- Closes the battery bay in the underside of a robotic mower and carries the battery.
- Datum: the ends of six screw bosses are z = 0, up into the mower; x across, y along, from the bay's middle; mm.
- Bosses: (±82, ±28) and (0, ±47.5), for 4.2 mm tapping screws.
- Bay opening: 140 x 76, corners 5, in a floor at z = 1.
- Gasket: foam ring 150 x 86 outside, 1.5 thick, between floor and cover. It must be squeezed evenly all round.
- Battery: 96 x 69 x 21, 0.27 kg. Above it are a 3 mm foam pad and the bay's roof at z = 25; the pad should be squeezed by about 1.
- Ribs hang from the roof beside the battery, down to z = 14 at its long sides and z = 9 at its ends.
- Load: half the mower's weight, 45 N, if it grounds on a bump.
- Splashed from below; 60,000 a year.

An even squeeze on the gasket is the hard part, because the cover is long and its screws are up to 84 mm apart. The plate is 178 x 90 mm and 3 mm thick, with an ear in the middle of each long side for the fifth and sixth screws. Along each long side a rib rises 12 mm into the bay, in the gap beside the battery. It stiffens the edge between screws and ends 2 mm below the bay's own ribs.

The plate seats on the bosses at z = 0, with the floor at z = 1. The 1.5 mm foam is thus squeezed to about 1 mm, however hard the screws are driven.

Three low ribs hold the battery at z = 2. Its top comes to z = 23 and squeezes the pad from 3 to 2 mm. A short rim enters the opening with about 0.3 mm of play on each side and places the cover.

It is injection moulded in ASA in a two-plate mould, parted at the sealing face.

The part in CadQuery (millimetres):

```python
"""Battery cover. Heights here are from the ground under the mower: the boss ends, z = 0 in the brief, are at z = 41."""

import cadquery as cq

WALL = 3
REAR_FLOOR = 42
BAY_W = 140
BAY_L = 76
BAY_SEAT = REAR_FLOOR - 1
BATTERY_Z = 43
BAY_SCREWS = [(82, -28), (82, 28), (-82, -28), (-82, 28), (0, -47.5), (0, 47.5)]
BAY_RIB_Z = 53
BIG_SCREW = 4.2
CLEAR = {BIG_SCREW: 4.8}


def oblong(w, h, radius, grow=0, z=0):
    """The rounded rectangle, grown, at height z."""
    sketch = cq.Sketch().rect(w + 2 * grow, h + 2 * grow).vertices().fillet(radius + grow).reset()
    return sketch.moved(cq.Location((0, 0, z)))


def stack(w, h, levels, radius, y=0):
    """A solid through the rounded rectangle at each (height, growth)."""
    sections = [oblong(w, h, radius, grow, z) for z, grow in levels]
    return cq.Workplane("XY", origin=(0, y, 0)).placeSketch(*sections).loft(ruled=True)


top = BAY_SEAT
cover = stack(BAY_W + 38, BAY_L + 14, [(top, 0), (top - 2, -0.1), (top - WALL, -1)], 8)

# an ear in the middle of each long side
for y in (-44.5, 44.5):
    cover = cover.union(stack(14, 16, [(top, 0), (top - 2, -0.1), (top - WALL, -0.6)], 4, y))

base = cq.Workplane("XY", origin=(0, 0, top - 1))
battery_ribs = (
    base.pushPoints([(0, -20), (0, 0), (0, 20)])
    .rect(136, 1.8)
    .extrude(BATTERY_Z - (top - 1), taper=0.5)
)
# these keep the long sides on the gasket
side_ribs = (
    base.pushPoints([(0, 1.6 - BAY_L / 2), (0, BAY_L / 2 - 1.6)])
    .rect(124, 1.8)
    .extrude(BAY_RIB_Z - (top - 1), taper=0.5)
)
cover = cover.union(battery_ribs).union(side_ribs)

# enters the bay
lip_height = REAR_FLOOR + 3 - (top - 1)
lip = base.placeSketch(oblong(BAY_W, BAY_L, 5, -0.2)).extrude(lip_height, taper=2)
lip = lip.cut(base.placeSketch(oblong(BAY_W, BAY_L, 5, -2.2)).extrude(lip_height, taper=-2))
cover = cover.union(lip)

screw_holes = (
    cq.Workplane("XY", origin=(0, 0, top - 4))
    .pushPoints(BAY_SCREWS)
    .circle(CLEAR[BIG_SCREW] / 2)
    .extrude(5)
)
result = cover.cut(screw_holes)
```
